Between a robot's last joint and its tool flange sits a ring that also houses a status light. z = 0 is the joint's face.

- Joint: 72 mm across, 51.9 mm spigot 2 mm high. Ten M3 screws on a 61 mm circle, at 18° and every 36°, reach 9 mm in; a 3 mm dowel at 0° on that circle stands 10 mm out.
- Tool flange, at z = 13 mm: the same spigot, five M3 threads on a 60 mm circle at 36° and every 72°, and a 3 mm dowel 30 mm from the axis at 72°, standing 2.5 mm out.
- Light ring: 72 mm outside, 67.5 mm inside, seated at z = 6 mm. Twenty spokes, at 9° and every 18°, run in to a radius of 26.2 mm between z = 8 and 11 mm. They are 3.6 mm wide and flare to about 7.1 mm at the ring.
- Lamp board: 51 mm across, held by the tool flange inside the ring between z = 10 and 11 mm, with one lamp for each spoke.
- Peak moment 36 N m. IP54.
- 1,500 a year.

Ten screws, five screws, two dowels and twenty spokes share one narrow ring. They fit because every screw and dowel lies at a multiple of 18° and every spoke halfway between.

It is a plain round piece with holes, so I turn it from 6061 tube, then drill, tap and slot it and anodise it. A casting would need machining on every face anyway.

The bore is 52 mm right through and centres both spigots. Outside, a step at z = 6 mm, 2.5 mm deep, seats the light ring. The slots are 4 mm wide, flare with the spokes and stay open toward the tool flange, so the light ring drops straight in. Their floors lie at 7.8 mm, just under the spokes.

The joint's screws bite in threads cut through the ring. The flange's screws go in from the joint side, with heads sunk 3.3 mm, so the joint's face covers them. The dowel hole is 11 mm deep, inside the 13 mm height.

The model, in CadQuery:

```python
"""Tool housing."""

from math import cos, radians, sin, tan
import cadquery as cq

CLEAR = {2: 2.4, 2.5: 2.9, 3: 3.4, 4: 4.5, 5: 5.5, 6: 6.6, 8: 9}  # ISO 273
COUNTERBORE = {2.5: 5, 3: 6, 4: 8}
DRILL_POINT = 118
LEAD_IN = 0.4
DOWEL_D = 3
DOWEL_OUT = 2.5
GUIDE_OUT = 10

# wrist
WRIST_D = 72
BOLT, BOLTS, BOLT_PCD = 3, 10, 61
SPIGOT = 52

LIGHT_Z, TOOL_SPLIT, LIGHT_T = 6, 13, 2.5
TOOL_SCREWS = (3, 5, 60, 16)  # thread, count, circle, length
TOOL_DOWEL_AT = (30, 72)  # radius, angle
LAMPS, LAMP_START = 20, 9  # four between each two of the tool flange's screws
WINDOW_W, WINDOW_Z, WINDOW_MOUTH = 4, 7.8, (35, 8)  # a slot for each lamp: width, floor, and the radius and diameter of its flared mouth


def polar(r, angle):
    return r * cos(radians(angle)), r * sin(radians(angle))


def circle_of(count, pcd, start=0.5):
    """A hole circle whose first hole lies that part of a pitch from the x axis."""
    return [polar(pcd / 2, 360 * (k + start) / count) for k in range(count)]


def sunk(thread):
    """Depth of the counterbore for a cap screw."""
    return thread + 0.3


def half_section(corners):
    """The half section of a round piece, revolved about z."""
    return cq.Workplane("XZ").polyline(corners).close().revolve(360, (0, 0), (0, 1))


def point_length(d):
    return d / 2 / tan(radians(DRILL_POINT / 2))


def blind_hole(d, depth):
    """A drilled hole from z = 0 down, with the drill's point."""
    return half_section([(0, 0), (d / 2, 0), (d / 2, -depth), (0, -depth - point_length(d))])


def tool_housing_profile():
    bore, r = SPIGOT / 2, WRIST_D / 2
    return [
        (bore, LEAD_IN), (bore + LEAD_IN, 0),
        (r - 0.2, 0), (r, 0.2),
        (r, LIGHT_Z), (r - LIGHT_T, LIGHT_Z),
        (r - LIGHT_T, TOOL_SPLIT - LEAD_IN), (r - LIGHT_T - LEAD_IN, TOOL_SPLIT),
        (bore + LEAD_IN, TOOL_SPLIT), (bore, TOOL_SPLIT - LEAD_IN),
    ]


def windows():
    """The slots from the lamps to the light ring."""
    (mouth_r, mouth_d), inner = WINDOW_MOUTH, SPIGOT / 2 - 1
    floor = cq.Workplane("XY", origin=(0, 0, WINDOW_Z))
    slots = (
        floor.polarArray((inner + mouth_r) / 2, LAMP_START, 360, LAMPS)
        .rect(mouth_r - inner, WINDOW_W)
        .extrude(TOOL_SPLIT)
    )
    mouths = (
        floor.polarArray(mouth_r, LAMP_START, 360, LAMPS)
        .circle(mouth_d / 2)
        .extrude(TOOL_SPLIT)
    )
    return slots.union(mouths)


def make_tool_housing():
    thread, count, pcd = TOOL_SCREWS[:3]
    guide_hole = (
        blind_hole(DOWEL_D + 0.1, GUIDE_OUT + 1)
        .rotate((0, 0, 0), (1, 0, 0), 180)
        .translate((BOLT_PCD / 2, 0, 0))
    )
    dowel_hole = blind_hole(DOWEL_D + 0.1, DOWEL_OUT + 1).translate((*polar(*TOOL_DOWEL_AT), TOOL_SPLIT))
    return (
        half_section(tool_housing_profile())
        .faces("<Z").workplane(origin=(0, 0, 0))
        .pushPoints(circle_of(BOLTS, BOLT_PCD))
        .hole(BOLT)
        .pushPoints(circle_of(count, pcd))
        .cboreHole(CLEAR[thread], COUNTERBORE[thread], sunk(thread))
        .cut(guide_hole)
        .cut(dowel_hole)
        .cut(windows())
    )


result = make_tool_housing()
```
